- Grips one end of an HTD 5M belt, 25 mm wide, from its toothed side. Heights are from the belt's lands, x from the holder's inner end.
- Holder above: a channel 25.6 wide over the belt's back. Its cheeks end at −2.5 and have M3 threads at x = 8, 30 and 52, y = ±15.3.
- The holder is 60 long. Its roof's end face, from 1.6 to 3.7, pushes the clamp inward to tension the belt.
- Below lies the carriage's flat top at −5.4, over which the clamp slides.
- Walls 40 apart; a fixed neck at x = −6, and the clamp moves 3 toward it.
- Belt pull up to 1.5 kN, changing at every start.
- Two per axis, so 800 a year.

Belt pull arrives through the teeth, so I give it as many as the holder's length allows: twelve grooves at 5 mm, 125 N a tooth.

The plate is milled from 7075-T6 flat bar, with grooves, lands and ears in one set-up so that they agree in height. It is 5.3 mm thick, which leaves 3.1 mm under the grooves and 0.1 mm of sliding play below. The toothed part is 25.5 mm wide and enters the holder's channel.

Ears 2.8 mm thick reach out to 38 mm and meet the cheeks, metal on metal. Six countersunk M3 screws pass through them beside the belt. Their heads sit 0.1 mm deep, or they would drag on the carriage.

A 3 mm upstand at the inner end takes the holder's push. At 1.5 kN and a 2.65 mm lever it bends to 104 MPa, well below this alloy's yield. But the pull changes at every start, at worst between almost nothing and 1.5 kN, which is ±52 MPa about a mean of 52. A sharp corner at the upstand's root would about double that swing to ±104 MPa, and 6061-T6 endures only some ±80 MPa there, so it could crack. That corner therefore has a 0.5 mm radius, which holds the swing to ±88 MPa. This is still too much for 6061-T6, hence the 7075-T6, which endures some ±145 MPa.

The belt's end would ride up on this radius, so I ask the belt's designer to cut each end 0.6 mm shorter. Its first tooth begins 1 mm in, so all twelve stay whole.

The model, in CadQuery:

```python
"""Toothed plate. Its grooves take twelve teeth of an HTD 5M belt; z = 0 bears on the belt's lands, and the ears beside it on the holder's cheeks."""

import cadquery as cq

CLEAR = {3: 3.4, 4: 4.5, 5: 5.5}  # clearance drills
BELT_PITCH = 5
TOOTH_GAP_R = 1.6
TOOTH_GAP_DEPTH = 2.2
CLAMP_TEETH = 12
CLAMP_W = 38
CLAMP_T = 5.3
CLAMP_EAR = 2.8
CLAMP_L, CLAMP_PLAY = CLAMP_TEETH * BELT_PITCH, 0.1  # sliding play over the carriage's flat top; also the toothed part's play in the holder's channel
CLAMP_SCREW_PITCH, CLAMP_SCREW_Y, COUNTERSINK = 22, 15.3, (6.72, 0.1)  # ISO 10642 M3, sunk so far
CHANNEL_W = 25.6
TEETH_W = CHANNEL_W - CLAMP_PLAY
HOLDER_T = 6.2
HOOK_T, HOOK_H = 3, CLAMP_EAR + HOLDER_T - CLAMP_T  # the toothed plate's upstand, which the holder pushes
HOOK_ROOT_R = 0.5  # keeps the upstand's root from cracking, in 7075-T6; the belt's end must be cut 0.6 shorter to clear it

head_d, sunk = COUNTERSINK
plate = (
    cq.Workplane("XZ")
    .moveTo(-HOOK_T, -CLAMP_T)
    .lineTo(CLAMP_L, -CLAMP_T)
    .lineTo(CLAMP_L, 0)
    .lineTo(HOOK_ROOT_R, 0)
    .radiusArc((0, HOOK_ROOT_R), HOOK_ROOT_R)
    .lineTo(0, HOOK_H)
    .lineTo(-HOOK_T, HOOK_H)
    .close()
    .extrude(TEETH_W / 2, both=True)
)
grooves = (
    cq.Workplane("XZ")
    .pushPoints([((k + 0.5) * BELT_PITCH, 0) for k in range(CLAMP_TEETH)])
    .slot2D(2 * TOOTH_GAP_DEPTH, 2 * TOOTH_GAP_R, 90)
    .extrude(TEETH_W / 2, both=True)
)
ears = cq.Workplane("XY", origin=(-HOOK_T, 0, -CLAMP_T)).box(
    CLAMP_L + HOOK_T, CLAMP_W, CLAMP_EAR, centered=(False, True, False)
)

result = (
    plate.cut(grooves)
    .union(ears)
    .faces("<Z")
    .workplane(origin=(CLAMP_L / 2, 0, -CLAMP_T))
    .rarray(CLAMP_SCREW_PITCH, 2 * CLAMP_SCREW_Y, 3, 2)
    .cskHole(CLEAR[3], head_d + 2 * sunk, 90)
)
```
